In a robot's wrist this part closes the input side of a strain-wave reducer, carries the rear bearing of its input shaft, and keeps the reducer's grease apart from the semi-fluid grease of a gear room behind it. Measured back from the reducer's rear face (79 mm across, with a pilot of 48 standing 2 out and six M4 screws on a 71 mm circle), the shaft has a 12 mm journal from 2.5 to 15 mm, for a 12 x 24 x 6 bearing against its front shoulder and a 12 x 20 x 5 lip seal. The wrist offers a 38 mm bore, 11 deep, with an O-ring in its face just outside it, and the reducer's screws run on into the wrist; 300 a year.

Everything here shares one axis, so the cap is turned, from 6061 aluminium, then drilled.

A flange 79 across and 5 thick is clamped between reducer and wrist by the reducer's own screws, through six 4.5 mm holes, so the cap needs none of its own. Its rear face is flat for the wrist's O-ring. A groove in its front face holds a second ring, 54 x 2, against the reducer. Behind the flange a spigot of 37.97 mm, 10 long, centres it in the wrist.

The 48 mm recess for the reducer's pilot and the 24 mm bearing seat open to the same side, so they can be bored in one chucking and the shaft runs true to the reducer. The bearing's outer ring slides in and stops on a 1.5 mm lip. Behind the lip a 20 mm seat, 5 deep, takes the seal, flush with the end.

CAD program (OpenSCAD, mm):

```openscad
// Bearing cap. z = 0 is the front of the reducer's flange, 9 in front of the rear face that the brief measures from; the wrist lies toward -z.

$fn = 192;
eps = 1;

play = 0.03;
sliding = 0.01;

// O-rings between flat faces
face_cord = 2;
face_depth = 1.5;
face_groove = 2.7;

clearance = 4.5;  // for M4

// sizes of the reducer
wave_flange_t = 9;
unit_flange = 79;
unit_pilot = 48;
unit_ring = 54;
case_holes = 6;
case_pcd = 71;
case_start = 30;

b6901 = [12, 24, 6];
wrist_bore = 38;

// end and bearing: how far behind the front of the reducer's flange; lip: its bore
cap_flange_t = 5;
cap_end = 24;
cap_bearing = 11.5;
cap_lip = 17.5;

wrist_seal = [b6901[0], 20, 5];

cap_face = -wave_flange_t;
cap_back = cap_face - cap_flange_t;

outside_lead = 0.4;
inside_lead = 0.3;


// The turned contour, with its ends and its sharp shoulders chamfered.
module profile() {
    spigot = (wrist_bore - play) / 2;
    flange = unit_flange / 2;
    seal = wrist_seal[1] / 2;
    lip = cap_lip / 2;
    bearing = (b6901[1] + sliding) / 2;
    pilot = unit_pilot / 2;

    seal_end = wrist_seal[2] - cap_end;
    lip_end = -cap_bearing - b6901[2];
    a = outside_lead;
    b = inside_lead;

    polygon([
        // outside, from the bottom up
        [spigot - a, -cap_end],
        [spigot, -cap_end + a],
        [spigot, cap_back],
        [flange - a, cap_back],
        [flange, cap_back + a],
        [flange, cap_face - a],
        [flange - a, cap_face],
        // inside, from the top down
        [pilot + b, cap_face],
        [pilot, cap_face - b],
        [pilot, -cap_bearing],
        [bearing + b, -cap_bearing],
        [bearing, -cap_bearing - b],
        [bearing, lip_end],
        [lip + b, lip_end],
        [lip, lip_end - b],
        [lip, seal_end + b],
        [lip + b, seal_end],
        [seal, seal_end],
        [seal, -cap_end + b],
        [seal + b, -cap_end]
    ]);
}


module screw_holes() {
    for (k = [0 : case_holes - 1])
        rotate([0, 0, case_start + 360 * k / case_holes])
            translate([case_pcd / 2, 0, cap_back - eps])
                cylinder(d = clearance, h = cap_flange_t + 2 * eps);
}


module ring_groove(outside, width, top, depth) {
    translate([0, 0, top - depth])
        linear_extrude(depth + eps)
            difference() {
                circle(d = outside);
                circle(d = outside - 2 * width);
            }
}


// The cap that shuts a strain-wave unit's input side, and holds its shaft's rear bearing and seal.
module bearing_cap() {
    difference() {
        rotate_extrude() profile();
        screw_holes();
        ring_groove(unit_ring + 2 * face_cord, face_groove, cap_face, face_depth);
    }
}

bearing_cap();
```
